Two LR44 cells lie side by side under a toy spaceship's tail, and this door closes them in. EN 62115 applies: opened only with a tool, and the screw stays with the door.

Datum: centre line, a plane 1.2 behind the tail's rear face (taken on the centre line at z 9.5), belly's outer face; y aft, z up, in mm. The opening is 27.8 wide, y −20.7 to −6.1, and 1.7 deep, with a round-ended bay 7.1 wide running forward to y −25.75. Behind y −6.1 the hull's wall is 1.7 thick, and over the middle 5.4 mm it is free above as far as y −3.1; to each side a rim stands up to z 3. Over the opening, a pocket of the same 5.4 mm width runs from y −20.2 to −6.1 and up to z 3.35. An M2 nut sits at (0, −22.2), z 7.4. The screw is M2 × 8 with a 4 mm head and a waist 1.4 × 5; its nylon retaining washer, 4 × 0.5, bears at z 3.1, and the hull leaves a 6.95 mm pocket up to there.

A brass strip 0.3 thick, which links the cells, has to stay on the door. It has 1.55 mm holes at (0, −13.5 ± 3.4). The cells press down with about 4 N. Volume: 50,000 a year.

One screw is enough if the other end hooks in. A tongue 5 mm wide and 1.25 mm thick reaches 1.8 mm over the hull's wall at the rear, and the door's rear edge is bevelled so that it can swing in. With only 4 N from the cells, a plate 1.7 mm thick, flush with the belly, is stiff enough. It has 0.15 mm of clearance all round.

At the front, a boss rises to z 3.1 and the screw's head is sunk to z 1.9. That leaves 1.2 mm of plastic plus the 0.5 mm washer on a 5 mm waist, so the screw slides 3.3 mm. Its thread reaches z 9.9 and is out of the nut after 2.5 mm, so the door comes free with the screw still in it.

Two 1.4 mm posts pass through the brass strip and are melted into 2.4 mm heads, which needs no loose fixings. The door is injection moulded in ABS, which stakes well.

CAD program (OpenSCAD, mm):

```openscad
// Cell door.

$fn = 96;

WALL = 1.7;
DRAFT = 1;
PLAY = 0.1;  // small clearances and overcuts
SLIP = 0.15;  // clearance of faces that only locate
CLEAR_D = 2.2;
WELL_D = 4.4;
CELL_X = 6.6;
STRIP_T = 0.3;
BRIDGE_POST_Y = 3.4;
BRIDGE_POST_D = 1.4;
BRIDGE_HEAD = [2.4, 0.6];
BAY_D = 12;
BAY_Y = -13.5;
BAY_WALL = 1.3;
DOOR_W = 2 * (CELL_X + BAY_WALL) + BAY_D;
DOOR_REAR = BAY_Y + BAY_D / 2 + BAY_WALL + PLAY;
DOOR_SCREW_Y = -22.2;
DOOR_BOSS_D = 6.8;
DOOR_BOSS_H = 3.1;
TONGUE_W = 5;
TONGUE_L = 1.8;
TONGUE_T = 1.25;
DOOR_SEAT = 1.9;
EPS = 0.01;

// A round boss or core pin, d across at z1 and wider toward z0.
module post(x, y, d, z0, z1, draft = DRAFT / 2) {
    translate([x, y, z0])
        cylinder(h = z1 - z0, d1 = d + 2 * (z1 - z0) * tan(draft), d2 = d);
}

// A (y, z) profile drawn along x.
module bar(points, x0, x1) {
    translate([x0, 0, 0])
        rotate([90, 0, 90])
            linear_extrude(x1 - x0)
                polygon(points);
}

// A post from root to seat, with the head that is melted on to it, or before that with the length which the head takes.
module stake_post(x, y, d, head, root, seat, staked) {
    wide = staked ? head[0] : d;
    high = staked ? head[1] : head[1] * pow(head[0] / d, 2);
    post(x, y, d, root - EPS, seat + EPS, 0);
    post(x, y, wide, seat, seat + high, 0);
}

module door_plan(grow) {
    front = BAY_Y - BAY_D / 2 - 1.2;
    offset(r = 2 + grow)
        offset(delta = -2)
            translate([-DOOR_W / 2, front])
                square([DOOR_W, DOOR_REAR - front]);
    hull()
        for (y = [0, 4])
            translate([0, DOOR_SCREW_Y + y])
                circle(d = DOOR_BOSS_D + 2 * SLIP + 2 * grow);
}

staked = true;

rear = DOOR_REAR - SLIP;
tip = DOOR_REAR + TONGUE_L;
top = WALL + SLIP + TONGUE_T;

difference() {
    union() {
        difference() {
            linear_extrude(WALL)
                door_plan(-SLIP);
            // room to swing
            bar([
                [rear - 0.45, -EPS], [rear + 1, -EPS], [rear + 1, WALL + EPS],
                [rear, WALL + EPS], [rear, WALL], [rear - 0.45, 0]
            ], -DOOR_W, DOOR_W);
        }
        post(0, DOOR_SCREW_Y, DOOR_BOSS_D - 0.1, WALL - EPS, DOOR_BOSS_H, 0);
    }
    post(0, DOOR_SCREW_Y, WELL_D, -EPS, DOOR_SEAT);
    post(0, DOOR_SCREW_Y, CLEAR_D, -EPS, DOOR_BOSS_H + EPS, 0);
}

bar([
    [rear - 1.6, WALL], [rear - 1.6, WALL - EPS], [rear - EPS, WALL - EPS],
    [rear, WALL], [rear, WALL + SLIP], [tip - 0.3, WALL + SLIP],
    [tip, WALL + SLIP + 0.3], [tip, top], [rear - 1.2, top]
], -TONGUE_W / 2, TONGUE_W / 2);

for (way = [-1, 1])
    stake_post(0, BAY_Y + way * BRIDGE_POST_Y, BRIDGE_POST_D, BRIDGE_HEAD, WALL, WALL + STRIP_T, staked);
```
